Under a battery cell's metal lid, this part keeps two electrode rolls and their connectors off the metal and lets failure gas reach the vent. Positions are from the lid's centre, depths from its flat underside, in mm.

- Vent: slot 28 x 12.5 at the centre, 316 mm², long side along y.
- Poles at x = ±45: retaining rings, 26 across, reach 1.2 deep. A 15.6 rubber sleeve continues to 2.4.
- Connectors, 42 x 56, are welded to the poles' 14 mm stems at 3.2. They must seat on the stems, not on this part.
- Fill seat at (-16, 26): 10 across, 1.5 deep.
- Polypropylene film sleeve round the rolls: 170.3 x 68.7 inside, corners R3, top edge at 2.2. It closes onto this part.
- Rolls: tops at 11.2, an estimated 4.9 kg soaked. Stop them rising. Their foil tabs fill x = 25 to 65 on both sides.

Electrolyte wets everything. 1,000,000 a year.

This is a tray with many levels that lives in electrolyte and has to join a polypropylene film. I mould it in PP, so the film can be heat welded to its 6 mm skirt. Walls are about 1.2 mm with 0.5° of draft, and nothing needs a slide.

Two cups, 26.5 mm wide, seat on the retaining rings. Under each, a rim 26 mm across inside stops 0.3 mm short of the connector. The connector therefore meets the stem first, and can touch plastic only 6 mm away from it.

Below the vent is a sump with 21 holes of 4.5 mm. They total 334 mm², so the grid is no tighter than the 316 mm² slot. The sump is 2 mm deep, which lets gas from the outer holes flow sideways to the slot.

Two hollow feet at x = ±74 mm stand outside the tabs and end 0.5 mm above the rolls. A hole in each lets electrolyte drain. An 11 mm opening clears the fill seat by 0.5 mm all round.

The model, in CadQuery:

```python
"""Lower insulator. Its top face is at z = 0, which lies 0.2 mm below the lid's flat underside."""

import cadquery as cq

WIDTH, THICK, HEIGHT = 173.7, 71.7, 204.8
POLE_PITCH, POLE_TOP = 90, 5.4  # heights count from the lid's top face
PLUS_X, MINUS_X = -POLE_PITCH / 2, POLE_PITCH / 2
POLES = [(PLUS_X, 0), (MINUS_X, 0)]
FILM = 0.1
CAN_W = WIDTH - 4 * FILM
CAN_T = THICK - 2 * FILM
WALL = 0.8  # drawn without ironing, so the floor is as thick as the walls
LID = 2
CAN_Z = POLE_TOP - HEIGHT + FILM
PAD_H = 1
RECESS = 0.3  # coined under the lid; centres each retaining ring
RING_D, RING_BORE, RING, RING_Z = 26, 15.6, 2.5, PAD_H - LID + RECESS
FILL_AT = (-16, 26)
SEAT_D = 10
PLAY, CLEAR = 0.5, 0.5  # PLAY: between sleeve and can, until the first charge swells the rolls
CORE_W, CORE_T, CORE_R = CAN_W - 2 * (WALL + PLAY + 2 * FILM), CAN_T - 2 * (WALL + PLAY + FILM), 3
TRAY, TRAY_Z, SKIRT_H, DRAFT = 1.2, -LID - 0.2, 6, 0.5
CUP_H = TRAY_Z - RING_Z + RING  # the lower insulator seats on the retaining rings, clear of the lid
RIM_H = 0.5  # only the rim of each cup can touch the connector, far from the weld
STEM_PROUD = 0.3  # beyond that rim, so that the connector seats on the stem for welding
SUMP_W, SUMP_T, SUMP_H, GRID_D, GRID = 20, 46, 2, 4.5, (6, 6, 3, 7)
FEET, FOOT_W, FOOT_T = [(x, 0) for x in (-74, 74)], 10, 56
LINK_Z = TRAY_Z - CUP_H - TRAY - RIM_H - STEM_PROUD
TAB_Z = LINK_Z - 7
TAB_RISE = 1
SPACER = 0.5
CORE_Z = CAN_Z + WALL + SPACER + FILM
ROLL_H = TAB_Z - TAB_RISE - CORE_Z
FOOT_H = TRAY_Z - CORE_Z - ROLL_H - CLEAR - TRAY


def rounded_block(w, t, r, h, taper):
    """A drafted block with rounded corners, from z = 0 down."""
    outline = cq.Sketch().rect(w, t).vertices().fillet(r)
    return cq.Workplane("XY").placeSketch(outline).extrude(-h, taper=taper)


def tray_hollows(wall=0):
    """A sump under the vent, two feet that stop the rolls, and two cups for the retaining rings."""
    hollows = (
        cq.Workplane("XY")
        .pushPoints(POLES)
        .circle((RING_D + CLEAR) / 2 + wall)
        .extrude(-CUP_H - wall, taper=DRAFT)
    )
    for places, w, t, h in (([(0, 0)], SUMP_W, SUMP_T, SUMP_H), (FEET, FOOT_W, FOOT_T, FOOT_H)):
        block = rounded_block(w + 2 * wall, t + 2 * wall, CORE_R + wall, h + wall, DRAFT)
        for x, y in places:
            hollows = hollows.union(block.translate((x, y, 0)))
    return hollows


cavity = rounded_block(
    CORE_W - 2 * TRAY, CORE_T - 2 * TRAY, CORE_R - TRAY, SKIRT_H, -DRAFT
).translate((0, 0, -TRAY))
rims = (
    cq.Workplane("XY", origin=(0, 0, -CUP_H - TRAY))
    .pushPoints(POLES)
    .circle(RING_D / 2 + TRAY)
    .circle(RING_D / 2)
    .extrude(-RIM_H)
)

tray = (
    rounded_block(CORE_W, CORE_T, CORE_R, SKIRT_H, DRAFT)
    .cut(cavity)
    .edges(
        cq.selectors.BoxSelector(
            (-CORE_W, -CORE_T, -TRAY - FILM), (CORE_W, CORE_T, -TRAY + FILM)
        )
    )
    .fillet(TRAY / 2)
    .union(tray_hollows(TRAY))
    .cut(tray_hollows())
    .union(rims)
)
tray = tray.rarray(*GRID).hole(GRID_D)
for places, d in ((POLES, RING_BORE), (FEET, GRID_D), ([FILL_AT], SEAT_D + 2 * CLEAR)):
    tray = tray.pushPoints(places).hole(d)

result = tray
```
